Riggers lift a 55 kg cabinet air conditioner by M8 eye bolts to DIN 580 with 13 mm shanks, and each of its two lifting points needs a threaded piece that can take the whole weight, rounded up to 560 N, alone. Measured down from the outer face of the 1.2 mm top cover, on which the eye's collar sits, a steel plate 2.66 mm thick with a 22.5 mm hole begins at 4.5 mm and must carry the piece, and there is free room down to 35 mm. Below the plate lies a sealed air duct, so no air may pass through the thread; 4,000 pieces a year.

A through nut would open the duct to the room, so this is a solid boss with a blind thread. It is sawn from 22.2 mm round bar, which drops into the 22.5 mm hole with little play for welding. S235 welds readily to the plate; both are zinc-plated afterwards.

The boss is 25 mm long and its top ends just under the cover. An eye's 13 mm shank loses 1.3 mm to cover and gap, and engages 11.7 mm. At 560 N the thread's shear stress is about 560 / 180 mm² = 3 MPa.

The thread runs 16 mm deep, so the eye seats on its collar and not on the thread's end. The 6.8 mm drill goes to 19 mm, which leaves 4 mm of solid metal under its point.

The part in OpenSCAD (millimetres):

```openscad
// Lifting nut. A boss with a blind thread, which keeps the duct shut; z = 0 on its top.

$fn = 96;

LIFT_D = 22.225;
LIFT_L = 25;
LIFT_TAP = 8;
LIFT_TAP_L = 16;
LIFT_DRILL = 6.8;
LIFT_DRILL_L = 19;
eps = 0.01;

r = LIFT_DRILL / 2;

difference() {
    translate([0, 0, -LIFT_L])
        cylinder(d = LIFT_D, h = LIFT_L);

    // Half section of the drilled hole, as [radius, z].
    rotate_extrude()
        polygon([
            [0, eps],
            [r, eps],
            [r, -LIFT_DRILL_L],
            [0, -LIFT_DRILL_L - 0.6 * r]
        ]);

    translate([0, 0, -LIFT_TAP_L])
        cylinder(d = LIFT_TAP, h = LIFT_TAP_L + eps);
}
```
